The camera mast of a bomb disposal robot has two fixed square aluminium tubes, 45 x 2 mm inside 50 x 2 mm, and this part joins both to the 10 mm aluminium deck so that the mast can be taken off in one piece. The deck has four M8 threads at x = -48 and 32, y = ±40 mm from the mast's axis, and a battery cover's seal begins at x = 41; with the mast raised on a 20 degree ramp, about 8 kg at 1.4 m bends the joint with 40 N m. It stands in the rain, and 60 are made a year.

A flat plate is enough here: 40 N m over screws 80 mm apart is 500 N for each pair of M8. I cut it by laser from 10 mm 6061-T6, which welds to the tubes, and then drill the four 9 mm holes and mill a drain groove. With M8 x 20 screws, 10 mm of plate leaves 10 mm of thread in the deck.

The outline is 96 x 100 mm with 6 mm corners. It stops at x = 40, 1 mm short of the cover's seal, so it sits off centre under the mast.

A 41 mm square window matches the inside of the inner tube. Both tubes stand on the plate, and through the window the inner one can be welded from below, where the outer tube doesn't hide the seam.

The deck closes the window from below, so without a drain, rain that runs down inside the inner tube would collect there, and it could freeze. The groove in the underside lets it out onto the deck. It is 6 mm wide and 3 mm deep, and runs along y = 0, midway between the screws, from the window to the edge at x = -56.

CAD program (FreeCAD, mm):

```python
"""Mast foot: x and y count from the mast's axis, z from the ground, so the deck's top is at z = 300."""

import FreeCAD as App
import Part
from FreeCAD import Vector


def grid(xs, ys, zs):
    return [Vector(x, y, z) for x in xs for y in ys for z in zs]


def both(half, middle=0):
    return (middle - half, middle + half)


CLEAR = {3: 3.4, 4: 4.5, 5: 5.5, 6: 6.6, 8: 9, 10: 11, 12: 13}
DECK_Z, DECK_T = 300, 10
MAST_TUBES = (50, 45, 34)
MAST_WALL = 2
MAST_FOOT_Z = 310
MAST_FOOT_SCREWS = grid(both(40, -8), both(40), [0])


def block(x0, x1, y0, y1, z0, z1, radius=0):
    """A box between limits, with the upright edges rounded."""
    box = Part.makeBox(x1 - x0, y1 - y0, z1 - z0, Vector(x0, y0, z0))
    if radius:
        upright = [e for e in box.Edges if e.BoundBox.ZLength > 0.1]
        box = box.makeFillet(radius, upright)
    return box


window = both(MAST_TUBES[1] / 2 - MAST_WALL)
foot = block(-56, 40, *both(50), DECK_Z, MAST_FOOT_Z, 6)
foot = foot.cut(block(*window, *window, DECK_Z, MAST_FOOT_Z, 3))  # the guide tube is welded through it
for p in MAST_FOOT_SCREWS:
    foot = foot.cut(Part.makeCylinder(CLEAR[8] / 2, DECK_T, p + Vector(0, 0, DECK_Z)))
foot = foot.cut(block(-56, 0, *both(3), DECK_Z, DECK_Z + 3))  # drains the window, which the deck closes from below

result = foot.removeSplitter()
Part.show(result)
```
